Two rods keep a palletizing arm's load level, and at the elbow a link passes the pull of one on to the other. It swings freely on the elbow's shaft. Please design it, 120 a year.

Datum is the elbow axis and the plane midway between the rods; z points outward.

- **Shaft:** 55 mm, with two tapered roller bearings 55 x 90 x 23 between z −26.5 and 25.5. A 65 x 90 x 10 seal follows on the inner side, a press-in cap on the outer.
- **Lower rod:** plane z 47.5; M24 x 1.5 pin 300 from the axis, at 152° from forward; face z 22.5. The pin's 30 mm shank enters the lug by 12, and its thread ends 41 deep.
- **Upper rod:** plane z −47.5; the same pin at 300 and 40°; face z −22.5. This rod, 44 x 30, can pass within 103 of the elbow axis, and within 86.5 when a crash carries the arm past its range.

Each rod normally pulls with about 3 kN. A crash can put 60 kN on the lower one; the link may then take a set and be replaced.

Three points that pull on each other make a triangle, so the link is an open one, with bars 40 wide and 32 thick that join the hub and two lugs. Each rod pulls 47.5 mm beside the link's middle, so the bars are twisted as well as pulled. Ductile iron can give in a crash without breaking. The link is sand-cast flat with a core in its hub.

Both bearing seats are cut in one set-up so that they line up, with a 6 mm shoulder left between them.

The hub is 158 across but steps down to 124 on the inner side. The upper rod's edge comes within 81 mm of the axis, and within 64.5 in a crash. At full width only 2 mm would remain, and in a crash the rod would strike the hub. The step makes that 19, of which a crash leaves 2.5.

Each lug has a 30 mm bore that centres its pin ahead of the thread. One thread goes through; the other ends blind, 44 deep, in a longer boss.

The part in CadQuery (millimetres):

```python
"""Elbow link. z counts from the arm's middle: the brief's z 0 is z 204.5 here."""

import math
import cadquery as cq


def polar(radius, angle):
    return radius * math.cos(math.radians(angle)), radius * math.sin(math.radians(angle))


REAR_LEG, FRONT_LEG = polar(300, 152), polar(300, 40)  # short sides of the two levelling loops
DRAFT = 1.2
LEAD_IN = 1
PRESS = 0.05
LUG_GAP = 25
LUG_T = 45
LUG_BORE = (30, 14)  # diameter and depth
LUG_THREAD, LUG_PITCH = 24, 1.5
LOWER_ROD_Z = 252
UPPER_ROD_Z = 157
PIVOT_BEARING = (55, 90, 23)
PIVOT_SEAT = PIVOT_BEARING[1] - PRESS
BARREL_CORE = 78
LINK_LUG_Z, LINK_HUB_Z, LINK_HUB_R, LINK_LUG_R = (UPPER_ROD_Z + LUG_GAP, LOWER_ROD_Z - LUG_GAP), (166, 236), 79, 46
LINK_NECK = (62, 178)  # radius and end of the hub's inner step, which the upper rod swings past
LINK_MID, LINK_BAR, LINK_APEX = sum(LINK_LUG_Z) / 2, (40, 32), (0, -48)
LINK_BORE_DEPTHS = (35, 29)  # lower and upper bearing seats
LINK_BOSS_Z, LINK_THREAD_DEPTH = 238, 44
LINK_FIXTURE_HOLES = [(-150, 153), (110, 180), (-130, 45)]
LINK_FIXTURE_D = 6.6


def ring(corners):
    return cq.Workplane("XZ").polyline(corners).close().revolve(360, (0, 0, 0), (0, 1, 0))


def boss(x, y, radius, root, face):
    """A round cast boss along z that narrows from its root to its face."""
    taper = abs(face - root) * math.tan(math.radians(DRAFT))
    return ring([(0, root), (radius, root), (radius - taper, face), (0, face)]).translate((x, y, 0))


def bar(a, b):
    """The upper half of a cast bar from a to b, with its top edges rounded."""
    width, thick = LINK_BAR
    dx, dy = b[0] - a[0], b[1] - a[1]
    return (
        cq.Workplane("XY", origin=((a[0] + b[0]) / 2, (a[1] + b[1]) / 2, LINK_MID))
        .transformed(rotate=(0, 0, math.degrees(math.atan2(dy, dx))))
        .rect(math.hypot(dx, dy), width)
        .extrude(thick / 2, taper=DRAFT)
        .faces(">Z").edges().fillet(6)
    )


def bore(d, depth):
    """Flat-bottomed seat with a lead-in, its mouth at z 0 and facing up."""
    r = d / 2
    return ring([(0, 0), (r + LEAD_IN, 0), (r, -LEAD_IN), (r, -depth), (0, -depth)])


def drill(x, y, z, d, depth):
    """A hole that runs up from z."""
    return cq.Workplane("XY", origin=(x, y, z)).circle(d / 2).extrude(depth)


# cast skin
link = (
    bar(REAR_LEG, FRONT_LEG)
    .union(bar(FRONT_LEG, LINK_APEX))
    .union(bar(LINK_APEX, REAR_LEG))
)
link = link.union(link.mirror("XY", (0, 0, LINK_MID)))
for z in LINK_LUG_Z:
    link = link.union(boss(*REAR_LEG, LINK_LUG_R, LINK_MID, z))
for z in (LINK_LUG_Z[0], LINK_BOSS_Z):
    link = link.union(boss(*FRONT_LEG, LINK_LUG_R, LINK_MID, z))
for z in (LINK_NECK[1], LINK_HUB_Z[1]):
    link = link.union(boss(0, 0, LINK_HUB_R, LINK_MID, z))
link = link.union(boss(0, 0, *LINK_NECK, LINK_HUB_Z[0]))

# hub
link = (
    link.cut(drill(0, 0, LINK_HUB_Z[0] - 10, BARREL_CORE, LINK_HUB_Z[1] - LINK_HUB_Z[0] + 20))
    .cut(bore(PIVOT_SEAT, LINK_BORE_DEPTHS[1]).translate((0, 0, LINK_HUB_Z[1])))
    .cut(
        bore(PIVOT_SEAT, LINK_BORE_DEPTHS[0])
        .rotate((0, 0, 0), (1, 0, 0), 180)
        .translate((0, 0, LINK_HUB_Z[0]))
    )
)

# fixture holes
for x, y in LINK_FIXTURE_HOLES:
    link = link.cut(drill(x, y, LINK_MID - LINK_BAR[1] / 2, LINK_FIXTURE_D, LINK_BAR[1]))

# rear pin seat, tapped through
link = (
    link.cut(bore(*LUG_BORE).translate((*REAR_LEG, LINK_LUG_Z[1])))
    .cut(drill(*REAR_LEG, LINK_LUG_Z[0], LUG_THREAD, LUG_T))
)

# front pin seat, tapped blind from below
link = (
    link.cut(
        bore(*LUG_BORE)
        .rotate((0, 0, 0), (1, 0, 0), 180)
        .translate((*FRONT_LEG, LINK_LUG_Z[0]))
    )
    .cut(drill(*FRONT_LEG, LINK_LUG_Z[0], LUG_THREAD, LINK_THREAD_DEPTH))
    .cut(drill(*FRONT_LEG, LINK_LUG_Z[0], LUG_THREAD - LUG_PITCH, LINK_THREAD_DEPTH + 2 * LUG_PITCH))
)

result = link
```
